This part joins a gas meter's tube to the plant's pipe. Each meter has one at either end, so 6,000 a year.

Measure from the gasket face:
- The mating flange is ASME B16.5, NPS 2 Class 150: 152.4 mm outside, four 19.05 mm holes on a 120.65 mm circle, straddling the upright, and a raised face 92.1 mm across and 1.6 mm high.
- The meter's tube, 60.3 mm outside and 52.5 mm bore, is butt welded on at 50.5 mm. That length is fixed by the gap in the pipework.
- 5/8 inch heavy hex nuts, about 31 mm over corners, must turn on the back face.

It carries clean gas at -40 to +180 °C and is proof tested at 30 bar, outdoors. Inspectors will ask for a material listed in the flange standard.

Cut from bar, each flange would start as a 7.4 kg disc and end at about 2.5 kg. At 6,000 a year a forging die is the better buy. The steel is F316/F316L, dual certified, which the standard lists and which welds well.

The plate is 19.1 mm thick including the raised face. Behind it a hub tapers from 78 mm to the pipe's 60.3 mm at 44 mm, so stiffness changes gradually towards the weld. A 4 mm fillet blends hub into plate and ends about 42 mm from the axis. The bolt centres lie at 60.3 mm, which leaves 18 mm for a nut that needs 15.5 mm.

The weld end flares by 0.4 mm over its last 1.6 mm, a lip that melts into the girth weld. The bore runs straight through at 52.5 mm, so the gas meets no step. Both faces, the bore and the outside of the weld end are turned, as a forging die can't release the lip, and the holes drilled.

CAD program (FreeCAD, mm):

```python
"""Flange."""

import FreeCAD as App
import Part
from FreeCAD import Vector

FLANGE_R, FLANGE_T, FLANGE_L = 76.2, 19.1, 50.5
RAISED_R, RAISED_H = 46.05, 1.6
HUB_R, HUB_END, HUB_FILLET = 39, 44, 4
BOLT_CIRCLE, BOLT_HOLE, BOLTS = 120.65, 19.05, 4
PIPE_R, BORE_R = 30.15, 26.25  # NPS 2 schedule 40
LIP_H, LIP_L = 0.4, 1.6  # fusion lip on each side of a girth weld


def revolved(*corners):
    """A closed outline through corners (r, z) or (r, z, radius), turned about Z."""
    points = [Vector(corner[0], 0, corner[1]) for corner in corners]
    outline = Part.makePolygon(points + points[:1])
    solid = Part.Face(outline).revolve(Vector(0, 0, 0), Vector(0, 0, 1), 360)
    for r, z, radius in (corner for corner in corners if len(corner) == 3):
        edges = [
            e for e in solid.Edges
            if isinstance(e.Curve, Part.Circle)
            and abs(e.Curve.Radius - r) < 1e-3
            and abs(e.Curve.Center.z - z) < 1e-3
        ]
        solid = solid.makeFillet(radius, edges)
    return solid


def weld_end(z):
    return [(PIPE_R + LIP_H, z), (PIPE_R, z - LIP_L)]


FLANGE_FRONT = [(BORE_R, 0), (RAISED_R, 0), (RAISED_R + 0.4, RAISED_H), (FLANGE_R - 1, RAISED_H), (FLANGE_R, RAISED_H + 1)]
FLANGE_BACK = [*weld_end(FLANGE_L), (PIPE_R, HUB_END, 5), (HUB_R, FLANGE_T, HUB_FILLET), (FLANGE_R - 1, FLANGE_T), (FLANGE_R, FLANGE_T - 1)]

flange = revolved(*FLANGE_FRONT, *FLANGE_BACK[::-1], (BORE_R, FLANGE_L))

hole = Part.makeCylinder(BOLT_HOLE / 2, FLANGE_L, Vector(BOLT_CIRCLE / 2, 0, 0))
holes = [
    hole.rotated(Vector(0, 0, 0), Vector(0, 0, 1), 180 / BOLTS + i * 360 / BOLTS)
    for i in range(BOLTS)
]
flange = flange.cut(holes)

result = flange
Part.show(result)
```
